A hot sealing bar is levelled by M6 set screws with flat ends about 4 across, but behind the bar lies a mica strip that a bare screw would crush. This part goes between screw and mica. It sits in an 18 mm bore, 9.2 deep, open toward the mica, and must slide there yet not let the 20 mm wide bar rock. Screw force is 5.4 kN once the bar's own screws are tight, and reaches 5.8 kN while the bar presses; the place is warm and under vacuum. 400 a year.

Under the screw's end, 5.8 kN acts on about 13 mm², or 460 MPa. That would dent aluminium or mild steel, so the pad is 42CrMo4, bought quenched and tempered, then turned and blackened.

Its other face spreads the force. Inside 0.3 chamfers the face is 17.4 across, 237 mm², and presses the mica with about 25 MPa.

To guide the bar, the pad fills its bore: 17.97 in 18, and 9 long. With 0.03 of play over the 8.4 mm between its chamfers it can tilt by 3.6 thousandths, or about 0.04 mm at the edge of a 20 mm bar. At 9 high it disappears 0.2 into the bore when the screw is backed off. The sliding diameter and the face toward the mica are cut in one chucking, so they are square. The chamfers are alike at both ends, so without a mark nothing would show which face is the square one. A pad put in upside down can lean the bar: each 0.05 that its other face is out of square across 17.4 can add 3 thousandths to the tilt. So the screw's face has a turned groove, 10 across, 1 wide and 0.3 deep, which leaves a land of 8 for the screw's end of 4. The grooved face goes into the bore first, and the plain one stays in sight until the mica covers it.

CAD program (CadQuery, mm):

```python
"""Jack pad. Spreads a jack screw's force over the insulator. It slides in the beam's bore, so its face keeps the jacked bar from rocking."""

import cadquery as cq

PAD_D, PAD_H, PAD_PLAY, PAD_CHAMFER = 18, 9, 0.03, 0.3  # under a jack screw
MARK_D, MARK_W, MARK_DEPTH = 10, 1, 0.3  # groove in the screw's face; the plain face is the square one, toward the mica

pad = (
    cq.Workplane("XY")
    .circle((PAD_D - PAD_PLAY) / 2)
    .extrude(PAD_H)
    .edges("%CIRCLE")
    .chamfer(PAD_CHAMFER)
    .faces(">Z")
    .workplane()
    .circle(MARK_D / 2)
    .circle(MARK_D / 2 - MARK_W)
    .cutBlind(-MARK_DEPTH)
)

result = pad
```
